A drone motor needs a top for its rotor that also draws cooling air up through the windings and throws it out at the rim. Take z = 0 at the top of the steel magnet ring, which has an 84 mm bore, 3 mm deep, for the cap. In the middle it sits on a 26 mm shaft flange at z = 2.5, with a 9.98 mm spigot and four M3 threads at radius 9.5. A thin lid closes its top at z = 7, falling 1.2 mm from radius 34 to 42. The propeller hub clamps through the lid with M3 screws at (±10.5, ±12). Windings reach z = −1.2 between radii 30 and 38.3. It passes 5.35 N m and 147 N of lift at 4,132 rpm, and each rotor is balanced individually. Yearly number: 30,000.

Fan, spider and hub seat in one piece call for die casting; A380 is light and fills the vanes. The seats are then turned, with bore, flange face and ring spigot in one chucking so that the magnets run true.

Twelve windows leave twelve vanes between them. At the rim the windows break into three openings 1.1 mm high: two turned grooves, and a step that the lid's edge closes.

The lower rim hangs on the vanes past the lowest groove, where the metal is 1.8 mm thick. Torque puts 5.35 / 0.042 = 127 N on the rim, or 11 N per vane.

Over the flange the web is 4.5 mm thick, enough for countersunk heads to lie flush under the lid. Outside the flange it is 5.5 mm, for the hub's threads. The vanes' underside stays 0.7 mm above the windings.

Each vane has a 7 x 3.2 mm pocket at radius 35 for balancing putty, so no metal need be drilled away.

CAD program (FreeCAD, mm):

```python
"""Rotor cap. A twelve-vane fan, which throws the cooling air out through two grooves in its rim and a step under the lid's edge."""

import math
import FreeCAD as App
import Part
from FreeCAD import Vector


def around(radius, angles):
    return [(radius * math.cos(math.radians(a)), radius * math.sin(math.radians(a))) for a in angles]


TUBE_Z = 25.5
BELL_Z = 38
BELL_H = 25
CAP_Z = BELL_Z + BELL_H
HUB_Z = CAP_Z + 8
DRAFT_IN = 3
STOCK = 0.4  # left on cast faces that are machined
CLEAR = {2.5: 2.9, 3: 3.4, 4: 4.5, 5: 5.5}  # clearance holes
SUNK_D = 6.8  # countersink for ISO 10642 M3
PAD_TOP = 12.5
SEAT_Z = TUBE_Z + PAD_TOP
SEAT_H = 23
SHAFT_Z = SEAT_Z + SEAT_H
BELL_R = 43.5
BELL_SEAT_H = 3
GLUE = 0.04
CAP_R, CAP_FLAT_R, CAP_DROP, LID_SHEET = 42, 34, 1.2, 1
CAP_H, CAP_SEAT_R = HUB_Z - CAP_Z - LID_SHEET, CAP_R - GLUE / 2
VENT_W, VENT_PITCH, VENTS, VENT_FIRST, VENT_ROOT_R = 1.1, 2.1, 3, 0.5, 40.3
VENT_TOP = VENT_FIRST + (VENTS - 1) * VENT_PITCH
VANES, VANE_IN_R, VANE_OUT_R, AIRWAY_HALF, VANE_FILLET = 12, 20, 41, (4.3, 6.7), 1.5  # the vanes widen into the posts between the vents
CAP_UNDER, VANE_UNDER, CAP_RING_R = 1.5, -0.5, 38.8
TRIM_R = 35
TRIM_L = 7
TRIM_W = 3.2
TRIM_FLOOR = 2.5
SHOULDER_H = 1
FLANGE_D = 26
FLANGE_T = 3.5
FLANGE_PLAY = 0.6
FLANGE_TOP = SHOULDER_H + FLANGE_T
CAP_FLANGE_Z = SHAFT_Z + FLANGE_TOP - CAP_Z
ROTOR_SCREWS = around(9.5, range(0, 360, 90))
SPIGOT_D = 10
HUB_SCREWS = [(x, y) for x in (-10.5, 10.5) for y in (-12, 12)]


def drafted(outline, start, end, angle):
    """The outline, from height start to height end, narrowing by the draft angle on its way."""
    inset = abs(end - start) * math.tan(math.radians(angle))
    return Part.makeLoft([outline(0, start), outline(inset, end)], True, True)


def polar(shape, count, first=0):
    return [shape.rotated(Vector(0, 0, 0), Vector(0, 0, 1), first + k * 360 / count) for k in range(count)]


def ring(outer_d, inner_d, height, z):
    base = Vector(0, 0, z)
    return Part.makeCylinder(outer_d / 2, height, base).cut(Part.makeCylinder(inner_d / 2, height, base))


def turned(*profile):
    """A solid about z, from its half section as (radius, z)."""
    points = [Vector(r, 0, z) for r, z in profile]
    face = Part.Face(Part.makePolygon(points + points[:1]))
    return face.revolve(Vector(0, 0, 0), Vector(0, 0, 1), 360)


def vane_window(inset, z):
    """The air's way between two vanes."""
    inner, outer = AIRWAY_HALF
    side = math.atan2(outer - inner, VANE_OUT_R + 1 - VANE_IN_R)
    along = Vector(math.cos(side), math.sin(side), 0)
    normal = Vector(-math.sin(side), math.cos(side), 0)

    # centres of the corner fillets, which stay put as the outline narrows
    offset = Vector(VANE_IN_R, inner, 0).dot(normal) - VANE_FILLET
    x = VANE_IN_R + VANE_FILLET
    near = Vector(x, (offset + x * math.sin(side)) / math.cos(side), 0)
    reach = VANE_OUT_R - VANE_FILLET
    far = normal * offset + along * math.sqrt(reach ** 2 - offset ** 2)

    radius = VANE_FILLET - inset
    square = side + math.pi / 2
    tip = math.atan2(far.y, far.x)

    def on_fillet(centre, angle, sign):
        return Vector(centre.x + radius * math.cos(angle), sign * (centre.y + radius * math.sin(angle)), z)

    def corners(sign):
        return [on_fillet(near, math.pi, sign), on_fillet(near, (math.pi + square) / 2, sign), on_fillet(near, square, sign),
                on_fillet(far, square, sign), on_fillet(far, (square + tip) / 2, sign), on_fillet(far, tip, sign)]

    a, b = corners(1), corners(-1)
    return Part.Wire([
        Part.Arc(a[0], a[1], a[2]).toShape(),
        Part.LineSegment(a[2], a[3]).toShape(),
        Part.Arc(a[3], a[4], a[5]).toShape(),
        Part.Arc(a[5], Vector(VANE_OUT_R - inset, 0, z), b[5]).toShape(),
        Part.Arc(b[5], b[4], b[3]).toShape(),
        Part.LineSegment(b[3], b[2]).toShape(),
        Part.Arc(b[2], b[1], b[0]).toShape(),
        Part.LineSegment(b[0], a[0]).toShape(),
    ])


def trim_slot(inset, z):
    radius = TRIM_W / 2 - inset
    x1, x2 = TRIM_R - (TRIM_L - TRIM_W) / 2, TRIM_R + (TRIM_L - TRIM_W) / 2
    return Part.Wire([
        Part.LineSegment(Vector(x1, -radius, z), Vector(x2, -radius, z)).toShape(),
        Part.Arc(Vector(x2, -radius, z), Vector(x2 + radius, 0, z), Vector(x2, radius, z)).toShape(),
        Part.LineSegment(Vector(x2, radius, z), Vector(x1, radius, z)).toShape(),
        Part.Arc(Vector(x1, radius, z), Vector(x1 - radius, 0, z), Vector(x1, -radius, z)).toShape(),
    ])


def trim_pocket():
    return drafted(trim_slot, CAP_H + STOCK, TRIM_FLOOR, DRAFT_IN)


def cap_underside():
    """The casting's underside from the axis to the rim, as (radius, z)."""
    foot = -BELL_SEAT_H - STOCK
    return [(0, CAP_UNDER), (VANE_IN_R + 3, CAP_UNDER), (VANE_IN_R + 10, VANE_UNDER), (CAP_RING_R, VANE_UNDER), (CAP_RING_R + 0.3, foot), (CAP_R + STOCK, foot)]


def cap_casting():
    top, foot = CAP_H + STOCK, -BELL_SEAT_H - STOCK
    cap = turned(*cap_underside(), (CAP_R + 2 * STOCK, top - CAP_DROP), (CAP_FLAT_R, top), (0, top))
    under = Vector(0, 0, CAP_UNDER)  # cored for the bore and the flange's recess
    cap = cap.cut(Part.makeCone(SPIGOT_D / 2 - 2 * STOCK, SPIGOT_D / 2 - STOCK, top - CAP_UNDER, under))
    cap = cap.cut(Part.makeCone(FLANGE_D / 2, FLANGE_D / 2 - 0.1, CAP_FLANGE_Z - CAP_UNDER - STOCK, under))
    cap = cap.cut(polar(drafted(vane_window, top, foot, DRAFT_IN), VANES, 180 / VANES))
    return cap.cut(polar(trim_pocket(), VANES))


bore, recess = SPIGOT_D / 2, (FLANGE_D + FLANGE_PLAY) / 2
slope = CAP_DROP / (CAP_R - CAP_FLAT_R)
cap = cap_casting()
cap = cap.common(turned(
    (recess, -BELL_SEAT_H), (CAP_SEAT_R - 0.15, -BELL_SEAT_H), (CAP_SEAT_R, 0.3 - BELL_SEAT_H), (CAP_SEAT_R, VENT_TOP), (VENT_ROOT_R, VENT_TOP),
    (VENT_ROOT_R, CAP_H - slope * (VENT_ROOT_R - CAP_FLAT_R)), (CAP_FLAT_R, CAP_H), (bore, CAP_H), (bore, CAP_FLANGE_Z + 0.5), (bore + 0.5, CAP_FLANGE_Z),
    (recess, CAP_FLANGE_Z)))
cap = cap.cut([ring(2 * BELL_R, 2 * VENT_ROOT_R, VENT_W, VENT_FIRST + k * VENT_PITCH) for k in range(VENTS - 1)])

down = Vector(0, 0, -1)
cap = cap.cut([Part.makeCylinder(3 / 2, 20, Vector(x, y, CAP_H + 5), down) for x, y in HUB_SCREWS])
cap = cap.cut([Part.makeCylinder(CLEAR[3] / 2, 20, Vector(x, y, CAP_H), down) for x, y in ROTOR_SCREWS])
cap = cap.cut([Part.makeCone(SUNK_D / 2, CLEAR[3] / 2, (SUNK_D - CLEAR[3]) / 2, Vector(x, y, CAP_H), down) for x, y in ROTOR_SCREWS])

result = cap.removeSplitter()
Part.show(result)
```
